This floor carries a plastic liner with 10 kg of goods, and at times a 100 N push of a hand, in the bay of a hotel delivery robot made 2,000 times a year. From the robot's middle, with y to the rear, it rests on five pillars with M4 threads at (±138, 20), (±138, 120) and (0, −160), and on the door's pivot at (0, 8), also M4; the liner, 298 mm wide in front and 291 mm at its back, which lies at y = 140, is screwed down from above at (±70, −146) and (±70, 124). Door leaves turn about the pivot with their inner faces at 201 mm radius, frame uprights stand beyond x = ±153 and y = 146, and the door's arms sweep 4 mm below the floor, with screw heads 20 and 50 mm from the pivot that pass 1.8 mm below it.

The liner needs flat support close to its whole outline, and the arms leave no height for ribs or flanges below. A flat 3 mm sheet of zinc-plated mild steel, cut by laser, gives both; aluminium would not be stiff enough.

- It is 296 mm wide and ends at y = 136, just inside the liner's back and clear of the uprights. Toward the rear, where the liner narrows, it stands out about 2 mm on each side.
- The front is an arc of 188 mm radius about the pivot. It follows the leaves with 13 mm to spare and supports the liner nearly to its edge.
- Six 4.5 mm holes take the screws into pillars and pivot. The floor thus also steadies the pivot's upper end.
- Four holes are tapped M4, because the liner's screws come from above and nothing can be held below. Self-clinching nuts would stand out 2 mm, half of the arms' room. The screws are M4 × 6: through the liner's 3 mm wall they end flush with the sheet's underside, and more than three turns of thread hold them, enough for a liner that rests on the floor.
- The widest span, between the two rear pillars, is 276 mm. Taking 200 N in its middle on a strip 100 mm wide, the stress is 13,800 / 150 = 92 MPa, about 40% of mild steel's yield.
- Sag decides the material. In aluminium that strip would sag 200 × 276³ / (48 × 70,000 × 225) = 5.6 mm, though only the door's gears pass there, 7 mm below. From the front pillar to a side one, 227 mm apart, the same sum gives 3.1 mm. The arms reach 175 mm from the pivot, 73 mm outside that line, and the pivot holds the sheet 102 mm inside it, so over the arms' ends aluminium would sink by 3.1 × 175 / 102 = 5.3 mm and catch a moving arm. Steel is three times as stiff: it sags 1.9 mm at the rear and 1.0 mm on that line, and weighs 1.3 kg more.
- The worst place for a hand is over an arm's end. Its 100 N there bears on the line with 100 × 175 / 102 = 172 N, and with the goods' 100 N the line sags 1.0 × 272 / 200 = 1.4 mm. Over the arm's end the steel sinks by 1.4 × 175 / 102 = 2.4 mm, and its own bend beyond the line adds 100 × 73² × 175 / (3 × 210,000 × 225) = 0.7 mm, which leaves 0.9 of the 4 mm. The arms' screw heads, at most 50 mm from the pivot, keep 1.8 − 1.4 × 50 / 102 = 1.1 mm. By the same sums the sheet sinks 2.0 mm under a hand at the front screws, 47 mm outside the line, where nuts would touch the arms. With so little left, the first robot's doors must also be swung with 10 kg in the liner and 100 N pressed on its floor over each front screw and each front corner.

The model, in CadQuery:

```python
"""Bay floor, of zinc-plated steel."""

import math
import cadquery as cq

SIDES = (-1, 1)
DECK_Z = 542
PLATE_T = 3


def paired(points):
    """Each point on both sides."""
    return [(side * x, *rest) for x, *rest in points for side in SIDES]


DOOR_Y = 8
PIVOT_L = 36
LOWER_PIVOT_Z = DECK_Z + PLATE_T
CLEAR = {3: 3.4, 3.5: 3.9, 4: 4.5, 4.2: 4.8, 5: 5.5, 6: 6.6, 8: 9, 10: 10.5}  # a hole of the screw's own size is tapped

BAY_FLOOR_Z, BAY_SPACERS = LOWER_PIVOT_Z + PIVOT_L, [*paired(((138, 20), (138, 120))), (0, -160)]
LINER_W = 298
LINER_BACK = 140
LINER_FIXES = paired(((70, -146), (70, 124)))  # tapped, so that nothing stands out over the door's arms

half_w = (LINER_W - 2) / 2
back = LINER_BACK - 4
front_r = 188
arc_y = DOOR_Y - math.sqrt(front_r**2 - half_w**2)

result = (
    cq.Workplane("XY", origin=(0, 0, BAY_FLOOR_Z))
    .moveTo(-half_w, arc_y)
    .threePointArc((0, DOOR_Y - front_r), (half_w, arc_y))
    .lineTo(half_w, back)
    .lineTo(-half_w, back)
    .close()
    .extrude(PLATE_T)
    .edges("|Z")
    .edges(">Y")
    .fillet(10)
    .faces(">Z")
    .workplane(origin=(0, 0, 0))
    .pushPoints([*BAY_SPACERS, (0, DOOR_Y)])
    .hole(CLEAR[4])
    .faces(">Z")
    .workplane(origin=(0, 0, 0))
    .pushPoints(LINER_FIXES)
    .hole(4)
)
```
